Two identical pieces, end to end on a servo motor's shaft, carry two rows of four magnets and close the magnetic circuit beneath them.

- Shaft seat 15.04 mm, glued. One 3 mm wide key stands 1.2 mm above the seat and reaches 6 mm into each piece.
- Magnets: arcs of 81°, inner diameter 24.6 mm, 12.8 mm long, 1.2 mm thick at their edges; glued on. They must be placed in angle without a jig.
- The two rows must stand 15° apart, evenly to each side of the key, though both pieces are the same.
- Each row has 13 mm of length.
- Peak torque 3.08 N·m over both; 6,000 rpm; about 130 °C.

The yearly need is 10,000.

Ribs, keyway and bore all run straight along the axis, so the hub can be pressed from iron powder and sintered to shape, with no cutting. The iron also carries the magnets' flux.

Four ribs, 1.7 mm wide, stand in the 9° gaps between the magnets, which are about 1.9 mm wide there, and set their angle. They rise to a radius of 13.1 mm, just below the magnets' edges.

The ribs are 37.5° from the keyway instead of 45°. Turned end for end, the same hub puts them 7.5° to the other side, and the two rows stand 15° apart.

The bore is 15.1 mm and the outside 24.5 mm, which leaves thin gaps for glue. At peak torque the glue on the shaft sees 411 N over the 1,100 mm² that the keyway and the chamfers leave, or 0.37 MPa, and the key backs it up. At the keyway 3.3 mm of wall remains. Length is 13 mm, with chamfered bore ends.

CAD program (CadQuery, mm):

```python
"""Rotor hub. The iron under one row of magnets. The second hub goes on the key end for end, which staggers the rows."""

import cadquery as cq

EDGE_BREAK = 0.3
SLOTS = 12
SLOT_ANGLE = 360 / SLOTS
POLES = 4
STAGGER = SLOT_ANGLE / 2
HUB_D = 24.6
HUB_BORE = 15
HUB_L = 13
HUB_RIB_W, HUB_RIB_H = 1.7, 0.8
GLUE_PLAY = 0.1
SMALL_KEY_W = 3
SMALL_KEY_SLOT = 1.4


def section(corners):
    """The half section (r, z) of a round piece."""
    return cq.Workplane("XZ").polyline(corners).close()


def keyed_bore(d, length):
    """A bore with a keyway along +X, for a small key."""
    keyway = (
        cq.Workplane("XY")
        .box(d / 2 + SMALL_KEY_SLOT, SMALL_KEY_W + 0.02, length, centered=(False, True, False))
        .edges("|Z and >X")
        .fillet(0.2)
    )
    return cq.Workplane("XY").circle(d / 2).extrude(length).union(keyway)


def hub_outline(length):
    """Four ribs stand between the magnets; the first is half the stagger short of 45° from the keyway."""
    outline = cq.Workplane("XY").circle((HUB_D - GLUE_PLAY) / 2).extrude(length)
    rib = (
        cq.Workplane("XY")
        .box(HUB_D / 2 + HUB_RIB_H, HUB_RIB_W, length, centered=(False, True, False))
        .edges("|Z and >X")
        .fillet(0.4)
    )
    for i in range(POLES):
        angle = (360 / POLES - STAGGER) / 2 + i * 360 / POLES
        outline = outline.union(rib.rotate((0, 0, 0), (0, 0, 1), angle))
    return outline


mouth = (HUB_BORE + GLUE_PLAY) / 2 + 0.2
hub = hub_outline(HUB_L).cut(keyed_bore(HUB_BORE + GLUE_PLAY, HUB_L))
for z, way in ((0, 1), (HUB_L, -1)):
    depth = z + way * EDGE_BREAK
    hub = hub.cut(
        section([(0, z), (mouth + EDGE_BREAK, z), (mouth, depth), (0, depth)]).revolve(360, (0, 0, 0), (0, 1, 0))
    )

result = hub
```
